- Turns the glass code disc of an optical encoder at up to 3,000 rpm, driven by a coupling.
- Datum: rear face of the rear bearing's inner ring, positive to the rear.
- Bearings: two of 8 x 16 x 5 mm, at -5 to 0 and -30.5 to -25.5, preloaded with 15 N. The housing bore round the rear one is 16 mm and runs on to +1.
- Code disc: glass, 44 mm outside, 10 mm bore, 1 mm thick. It is centred under a microscope and bonded.
- A fixed glass mask ends at +2.0; the disc must run 0.15 mm behind it.
- Coupling: a 3 mm slot, 3 mm deep, from -36.5 to -33.5; leave 0.5 mm free at its bottom.
- The front inner ring must be held against the preload.
- Up to about 100 °C.
- 6,000 a year.

The distance that matters runs from the bearing shoulder to the disc's seat: 2.15 mm, which leaves 0.15 mm to the mask. Both faces belong to one piece, and the seat is ground to its length from the shoulder.

The seat is a 15 mm flange, whose front edge dips into the 16 mm housing bore with 0.5 mm of room all round. Below it a 10 mm shoulder touches only the bearing's inner ring. A pilot of 9.8 mm leaves the disc 0.1 mm all round to be centred on its tracks before bonding.

The bearing seats are ground to 8.004 mm, with a 7.8 mm waist between them so that the rear ring slides freely from one to the other. A 7.6 mm groove from -31.9 to -31 takes a circlip, with room for a 0.5 mm shim that bears on the inner ring alone. The front end is milled to a 3 mm tongue.

Stainless 303 turns freely and needs no plating near the optics.

CAD program (CadQuery, mm):

```python
"""Encoder spindle. Stations (z) run to the rear from the motor's flange face; the brief's datum, the rear face of the rear inner ring, lies at z = 167.5."""

import cadquery as cq

LEAD_IN, MOUTH = 0.5, 0.3  # chamfers
SHEET = 0.5
FULL_SHEETS = 82
CORE_FROM = 27
CORE_TO = CORE_FROM + FULL_SHEETS * SHEET
REAR_LENGTH = 32
BRAKE_LENGTH = 32
BRAKE_FROM = CORE_TO + REAR_LENGTH
BRAKE_TO = BRAKE_FROM + BRAKE_LENGTH
NECK_H = 6
BASE_AT = BRAKE_TO + NECK_H
BOSS_H = 30.5
MASK = (10, 11, 1)
OPTICAL_GAP = 0.15
CODE_BORE = 10
MASK_AT = BASE_AT + BOSS_H
CODE_AT = MASK_AT + MASK[2] + OPTICAL_GAP
CODER_BEARING, CODER_SEAT_DEPTH = (8, 16, 5), 6  # 688, sealed
CODER_BEARINGS_AT = (BASE_AT - 1, MASK_AT - CODER_SEAT_DEPTH)
SPINDLE_SEAT, SPINDLE_WAIST, SPINDLE_SHOULDER, SPINDLE_FLANGE, SPINDLE_FLANGE_T = 8.004, 7.8, 10, 15, 1.5  # k5
CODE_PILOT_D, CODE_PILOT_H = CODE_BORE - 0.2, 1.2  # the room in which the disc is centred on its tracks
SPINDLE_CLIP_SLOT = 0.9
SPINDLE_CLIP_GROOVE = 7.6
SPINDLE_SHIM = (SPINDLE_SHOULDER, 8.1, 0.5)  # bears on the inner ring alone, and keeps the circlip's lugs off the outer ring
SPINDLE_SHIM_AT = CODER_BEARINGS_AT[0] - SPINDLE_SHIM[2]
OLDHAM_LENGTH = 7.5
OLDHAM_AT = 126.5
OLDHAM_FLOAT = 0.5
TONGUE_T = 3
TONGUE_LENGTH = 3
SPINDLE_FROM = OLDHAM_AT + OLDHAM_LENGTH + OLDHAM_FLOAT - TONGUE_LENGTH
TAIL_D = 9


def section(*corners):
    """Half of a round piece's section, as (radius, z)."""
    return cq.Workplane("XZ").polyline(corners).close()


def tongue_cut(shoulder, way):
    """What is milled off a round end to leave an Oldham tongue along y."""
    middle = (TAIL_D + TONGUE_T / 2) / 2
    return (
        cq.Workplane("XY", origin=(0, 0, shoulder))
        .pushPoints([(middle, 0), (-middle, 0)])
        .rect(TAIL_D - TONGUE_T / 2, 2 * TAIL_D)
        .extrude(way * TONGUE_LENGTH)
    )


SPINDLE_SHOULDER_AT, SPINDLE_TO = CODER_BEARINGS_AT[1] + CODER_BEARING[2], CODE_AT + CODE_PILOT_H
SPINDLE_GROOVES = [(SPINDLE_CLIP_GROOVE, SPINDLE_SHIM_AT - SPINDLE_CLIP_SLOT, SPINDLE_CLIP_SLOT), (SPINDLE_CLIP_GROOVE, SPINDLE_SHOULDER_AT - SPINDLE_CLIP_SLOT, SPINDLE_CLIP_SLOT)]


def spindle_corners():
    """The outline as (diameter, station), without the circlip's groove and the wheel's run-out."""
    front, rear, under = CODER_BEARINGS_AT[0] + CODER_BEARING[2], CODER_BEARINGS_AT[1], CODE_AT - SPINDLE_FLANGE_T
    return [(SPINDLE_SEAT - 2 * LEAD_IN, SPINDLE_FROM), (SPINDLE_SEAT, SPINDLE_FROM + LEAD_IN), (SPINDLE_SEAT, front), (SPINDLE_WAIST, front + LEAD_IN), (SPINDLE_WAIST, rear - LEAD_IN),
            (SPINDLE_SEAT, rear), (SPINDLE_SEAT, SPINDLE_SHOULDER_AT), (SPINDLE_SHOULDER, SPINDLE_SHOULDER_AT), (SPINDLE_SHOULDER, under), (SPINDLE_FLANGE, under), (SPINDLE_FLANGE, CODE_AT),
            (CODE_PILOT_D, CODE_AT), (CODE_PILOT_D, SPINDLE_TO - MOUTH), (CODE_PILOT_D - 2 * MOUTH, SPINDLE_TO)]


spindle = section((0, SPINDLE_FROM), *[(d / 2, z) for d, z in spindle_corners()], (0, SPINDLE_TO)).revolve(360, (0, 0, 0), (0, 1, 0))
for root, z, width in SPINDLE_GROOVES:
    groove = section((root / 2, z), (SPINDLE_FLANGE, z), (SPINDLE_FLANGE, z + width), (root / 2, z + width))
    spindle = spindle.cut(groove.revolve(360, (0, 0, 0), (0, 1, 0)))
spindle = spindle.cut(tongue_cut(SPINDLE_FROM + TONGUE_LENGTH, -1))

result = spindle
```
